A stiff, abrasive-filled paste has to be pushed along a smooth Ø6.8 bore (±0.045 mm) and drawn back a little to stop oozing. Your part seals that bore and hangs on the end of a screw, which turns while the part need not.

Measure from the screw's tip, forward positive. The tip is a dome of 2.5 mm radius on a Ø2.8 stem. A Ø3.9 catch head has its square rear face at −5; its full diameter is 0.8 mm long, then tapers to the stem over 2.2 mm. The Ø2.8 stem continues back to −7, where the thread begins.

With the stroke finished, the bore starts to narrow at +3.4 and reaches the Ø5.2 outlet at +4.4. The outlet must stay open, and little paste may be left.

The push is 150 N at 4.1 MPa, briefly double; the pull is 20 N. Room temperature or refrigerated. Fitted before the barrel goes on; 500,000 a year.

HDPE is soft enough to seal and slides well. The seal is a skirt 0.4 mm thick and 2.4 mm long, open to the paste, whose pressure holds it against the bore. It is 0.1 mm oversize in diameter. The part is injection moulded, parted at the lip's front edge so that no seam crosses it.

A plug tapering from 4.6 to 4.3 mm fills much of the skirt's hollow. It leads the lip by 1 mm, so it ends at the outlet without entering.

Two jaws on springy arms close behind the catch head, overlapping it by 0.45 mm a side. The body's rear is Ø6.47, so once in the bore the jaws can open only 0.17 mm. A window across the part, formed by side cores, makes their ledges square.

The dome's seat has a 2.6 mm radius. It sees 24 MPa at 150 N, near HDPE's yield, so solid plug backs it; the overload needs a test.

The model, in OpenSCAD:

```openscad
// Piston. A lipped cup round a plug. Its jaws spring over the catch head, and the bore then keeps them shut. Origin: its rear face.

$fn = 96;

DRAFT = 1;
FIT = 0.1; // a side, round the screw's stem, head and dome
END_PLAY = 0.2; // along the axis
CORNER_R = 0.4; // inside corners
LEAD_IN = 0.4; // chamfers
STEM_D = 2.8;
HEAD_D = 3.9;
HEAD_L = 5;
DOME_R = 2.5; // the tip of the spindle, which is the screw: it swivels in the piston and steadies the spindle
BORE_D = 6.8; // no draft, so that the lip seals over the whole stroke
CONE_L = 1;
PISTON_D = 6.6;
PISTON_DRAFT = 0.5;
WEB_T = 2.2;
LIP_L = 2.4; // a skirt that the paste presses outward
LIP_T = 0.4;
LIP_LAND = 0.3;
LIP_TIGHT = 0.1; // its interference, on the diameter
PLUG_D = 4.6; // clears the barrel's cone, and stops at the throat so that the outlet stays open
PLUG_TIP_D = 4.3;
JAW_T = 1.4; // two jaws on springy arms close behind the catch head
JAW_GAP = 2.2;
ARM_L = 4;
SOCKET_DEPTH = JAW_T + END_PLAY + HEAD_L;
PISTON_L = JAW_T + ARM_L + WEB_T + LIP_L;
PLUG_TIP = PISTON_L + CONE_L;

eps = 0.01;
arc_steps = 16;

body = PISTON_D / 2;
lip = (BORE_D + LIP_TIGHT) / 2;
hole = STEM_D / 2 + FIT;
floor = PISTON_L - LIP_L;
ball = DOME_R + FIT;

// The clockwise arc of radius r that rounds the corner p between a and b.
function fillet(a, p, b, r) =
    let (
        u = (a - p) / norm(a - p),
        v = (b - p) / norm(b - p),
        half = acos(u * v) / 2,
        centre = p + (u + v) / norm(u + v) * r / sin(half),
        t = p + u * r / tan(half) - centre,
        start = atan2(t[1], t[0]),
        sweep = 180 - 2 * half
    )
    [for (i = [0:arc_steps])
        let (angle = start - sweep * i / arc_steps)
        centre + r * [cos(angle), sin(angle)]];

// The seat of the spindle's domed tip, from its apex to its rim.
function dome_seat() =
    [for (i = [0:arc_steps])
        let (angle = asin(hole / ball) * i / arc_steps)
        [ball * sin(angle), SOCKET_DEPTH - ball + ball * cos(angle)]];

// The window across the piston, between its arms.
module socket_room() {
    x = BORE_D / 2;
    waist = HEAD_D / 2 + FIT;
    mouth = waist + x * tan(DRAFT);
    translate([0, 0, JAW_T])
        linear_extrude(ARM_L)
            polygon([[x, -mouth], [x, mouth], [0, waist], [-x, mouth], [-x, -mouth], [0, -waist]]);
}

module profile() {
    lip_top = [lip - LIP_T, PISTON_L];
    lip_foot = [body - LIP_T, floor];
    plug_foot = [PLUG_D / 2, floor];
    plug_top = [PLUG_TIP_D / 2, PLUG_TIP];
    polygon(concat(
        [
            [hole, 2 * LEAD_IN], [hole + LEAD_IN, 0], [body - floor * tan(PISTON_DRAFT), 0], [body, floor],
            [lip, PISTON_L - FIT - LIP_LAND], [lip, PISTON_L - FIT], [BORE_D / 2, PISTON_L], lip_top
        ],
        // the two corners at the foot of the groove between lip and plug
        fillet(lip_top, lip_foot, plug_foot, CORNER_R / 2),
        fillet(lip_foot, plug_foot, plug_top, CORNER_R / 2),
        [plug_top, [0, PLUG_TIP]],
        dome_seat()
    ));
}

module piston() {
    difference() {
        rotate_extrude() profile();
        socket_room();
        translate([-BORE_D / 2, -JAW_GAP / 2, -eps])
            cube([BORE_D, JAW_GAP, JAW_T + 2 * eps]);
    }
}

piston();
```
